Servo motor shaft, 50,000 a year, up to 4500 rpm. Positions run rearward from the motor's mounting face.

The customer's coupling needs a plain 14 h6 end out to −30. It loads the shaft with 245 N sideways at −25, 74 N along and 1.91 N m. A 6202 bearing (bore 15) lies from 0 to 11 and must be fixed both ways; a 0.3 shim and a 15 × 1 circlip go ahead of it. A 6000 (bore 10) lies from 54 to 62 and is pushed forward with 100 N. A ring magnet, bore 20.2 and 30 long, is bonded on from 18 to 48, and the shaft must carry its flux. Brass balance rings, bore 19 and 1.5 thick, press on against each end of the magnet's seat. An encoder hub, bore 8 H6, covers the last 4.5 mm up to the tail at 71.5, and an M3 screw, entering 5 mm, pulls it on.

One bar of C45 does every job, including the magnet's back iron: a 20 mm yoke between 18 and 48, which leaves 0.1 all round for glue. From there the diameters step down both ways, so every ring slides on from its own end.

The front bearing stops against a 19 mm collar at 11. A groove 14.3 across holds the circlip on its other side. The rear bearing seats against a 13 mm shoulder at 54, which takes the washer's push. Bending is worst at the front bearing, 245 × 30.5 / 332 mm³ = 23 MPa, easy for this steel even with the grooves' notch effect.

The shaft is turned in two set-ups, then all fits are ground between centres, so they share one axis. That is why both ends have centre holes and each bearing shoulder a relief. The tail is 8 h5, with an M3 thread 6.5 deep.

CAD program (CadQuery, mm):

```python
"""Shaft."""

import math
import cadquery as cq

SHAFT_D, SHAFT_OUT = 13.995, 30  # 14 h6
LEAD_IN, SMALL_LEAD_IN = 0.5, 0.3
M3 = (3, 0.5)
STUB_TAP_L = 6.5
STUB_DRILL_L = 8
FRONT_BEARING = (15, 21.4, 35, 11)  # 6202: bore, inner ring, outside, width
REAR_BEARING, REAR_BEARING_Z = (10, 15.1, 26, 8), 54  # 6000
JOURNAL_GRIP = 0.005
CLIP_T, CLIP_SHIM = 1, (15, 21, 0.3)  # a shim, chosen from 0.1 to 0.6, shuts the front inner ring in between shoulder and circlip
SHEET_T, SHEETS, STACK_Z0 = 0.5, 60, 18
STACK_L = SHEETS * SHEET_T
STACK_Z1 = STACK_Z0 + STACK_L
YOKE_D = 20
COLLAR_D, COLLAR_Z1 = 19, 51  # the balance rings' seats; the front one is the bearing's shoulder too
BALANCE_GRIP = 0.04
JOURNAL_Z0, JOURNAL_Z1, REAR_SHOULDER_D = -3, 63, 13
CLIP_GROOVE_D, GROOVE_W, RELIEF = 14.3, 1.1, 0.2  # for DIN 471 15 x 1, and the grinding reliefs
STUB_D, STUB_Z = 7.997, 71.5  # 8 h5, for the encoder's hub
CENTRE_D = 3.5  # centre holes for grinding


def tan(degrees):
    return math.tan(math.radians(degrees))


def half_section(*points):
    """A closed outline of (radius, z) points, to be revolved about z."""
    return cq.Workplane("XZ").polyline(points).close()


def tapped_hole(size, pitch, thread_l, drill_l):
    """A blind thread from z = 0 down, with its tap drill's point."""
    core = (size - pitch) / 2
    return half_section(
        (0, 0), (size / 2, 0), (size / 2, -thread_l), (core, -thread_l), (core, -drill_l), (0, -drill_l - core * tan(20))
    ).revolve(360, (0, 0, 0), (0, 1, 0))


SHAFT_STEPS = [  # diameter, from, to
    (SHAFT_D, -SHAFT_OUT, JOURNAL_Z0),
    (FRONT_BEARING[0] + JOURNAL_GRIP, JOURNAL_Z0 + LEAD_IN, FRONT_BEARING[3]),
    (COLLAR_D + BALANCE_GRIP, FRONT_BEARING[3], STACK_Z0),
    (YOKE_D, STACK_Z0, STACK_Z1),
    (COLLAR_D + BALANCE_GRIP, STACK_Z1, COLLAR_Z1),
    (REAR_SHOULDER_D, COLLAR_Z1, REAR_BEARING_Z),
    (REAR_BEARING[0] + JOURNAL_GRIP, REAR_BEARING_Z, JOURNAL_Z1),
    (STUB_D, JOURNAL_Z1, STUB_Z)]
SHAFT_GROOVES = [  # diameter, from: the circlip's groove, and a relief at each bearing's shoulder
    (CLIP_GROOVE_D, -CLIP_SHIM[2] - CLIP_T),
    (FRONT_BEARING[0] - 2 * RELIEF, FRONT_BEARING[3] - GROOVE_W),
    (REAR_BEARING[0] - 2 * RELIEF, REAR_BEARING_Z)]
SHAFT_PLAIN = (SHAFT_STEPS[1][0], YOKE_D, REAR_SHOULDER_D)  # steps without a chamfer; a cone leads onto the front journal

profile = half_section((0, -SHAFT_OUT), *[(d / 2, z) for d, *ends in SHAFT_STEPS for z in ends], (0, STUB_Z))
corners = [(d / 2, z0 if z0 < STACK_Z0 else z1) for d, z0, z1 in SHAFT_STEPS if d not in SHAFT_PLAIN]
shaft = (
    profile.revolve(360, (0, 0, 0), (0, 1, 0))
    .edges("%CIRCLE")
    .filter(lambda e: any(math.dist((e.radius(), e.Center().z), corner) < 0.001 for corner in corners))
    .chamfer(SMALL_LEAD_IN)
)
for d, z in SHAFT_GROOVES:
    shaft = shaft.cut(cq.Workplane("XY", origin=(0, 0, z)).circle(d / 2 + 1).circle(d / 2).extrude(GROOVE_W))

centre = half_section((0, 0), (CENTRE_D / 2, 0), (0, CENTRE_D / 2 / tan(30))).revolve(360, (0, 0, 0), (0, 1, 0))
shaft = (
    shaft.cut(centre.translate((0, 0, -SHAFT_OUT)))
    .cut(centre.rotate((0, 0, 0), (1, 0, 0), 180).translate((0, 0, STUB_Z)))
    .cut(tapped_hole(*M3, STUB_TAP_L, STUB_DRILL_L).translate((0, 0, STUB_Z)))
)

result = shaft
```
